A fork carriage has two upright side plates that run in the mast. Their upper ends need a cross-connection, which should also carry two electrical and hydraulic units. Datum: middle of the carriage; y sideways, z above the ground with forks lowered, in mm.

- Side plates: inner faces at y = ±112, up to z = 780, front edges in one plane.
- Side rollers lie at z = 300 and 740. An off-centre load of 1,500 kg, 100 to one side, pushes the upper ones sideways with 3.3 kN.
- Control node, on the front: four M5 screws at y = ±53, z = 583 and 697.
- Valve, on the back: four M5 screws at y = ±53, z = 653 and 757.
- Leads cross below, over a shaft whose top is at z = 500. Leave them 50. The hoses rise to the valve behind the shaft.
- 300 a year.

The side load tries to push the two plates out of square. A flat panel between them resists this in its own plane, where it is stiffest, so one plate does the work of a frame.

It is 224 mm wide and 210 mm high, from z = 560 to 770. That reaches past the upper rollers and leaves 60 mm for the leads over the shaft. In 15 mm S355 the 3.3 kN gives a shear stress of only about 1 MPa. The thickness goes to the threads and to a stiff weld along both side plates.

Both units screw straight onto it, one on each face. Their hole rows never coincide; the nearest are 44 mm apart. All eight holes can therefore be tapped right through, and no brackets or nuts are needed.

The plate is laser-cut, then drilled and tapped while flat, before welding.

CAD program (CadQuery, mm):

```python
"""Carriage bridge, drawn lying flat: X is the brief's y, Y is its z, and Z runs from the back face to the front."""

import cadquery as cq


def grid(us, vs):
    return [(u, v) for u in us for v in vs]


def both(offset):
    return (-offset, offset)


CHANNEL_FLANGE = 52
PLATE_T = 20
RUN_GAP = 4
MAST_HALF = 300
INNER_RAIL_HALF = MAST_HALF - 2 * (CHANNEL_FLANGE + RUN_GAP)
CARRIAGE_HALF = INNER_RAIL_HALF - CHANNEL_FLANGE - RUN_GAP
CARRIAGE_Z = (150, 780)
CARRIAGE_INNER = CARRIAGE_HALF - PLATE_T
BRIDGE_Z = 560
BRIDGE_T = 15
NODE_Z = 640
FORK_VALVE_Z = 705


def device_bolts(width, height):
    """A small unit has two screws, a larger one four."""
    return grid(both(width / 2 - 12) if width >= 100 else (0,), both(height / 2 - 8))


NODE_SIZE = (130, 130, 40)
FORK_VALVE_SIZE = (130, 120, 60)

result = (
    cq.Workplane("XY", origin=(0, BRIDGE_Z, 0))
    .box(2 * CARRIAGE_INNER, CARRIAGE_Z[1] - 10 - BRIDGE_Z, BRIDGE_T, centered=(True, False, False))
    .faces(">Z")
    .workplane(origin=(0, 0, 0))
    .pushPoints(
        [(u, NODE_Z + v) for u, v in device_bolts(*NODE_SIZE[:2])]
        + [(u, FORK_VALVE_Z + v) for u, v in device_bolts(*FORK_VALVE_SIZE[:2])]
    )
    .hole(5)
)
```
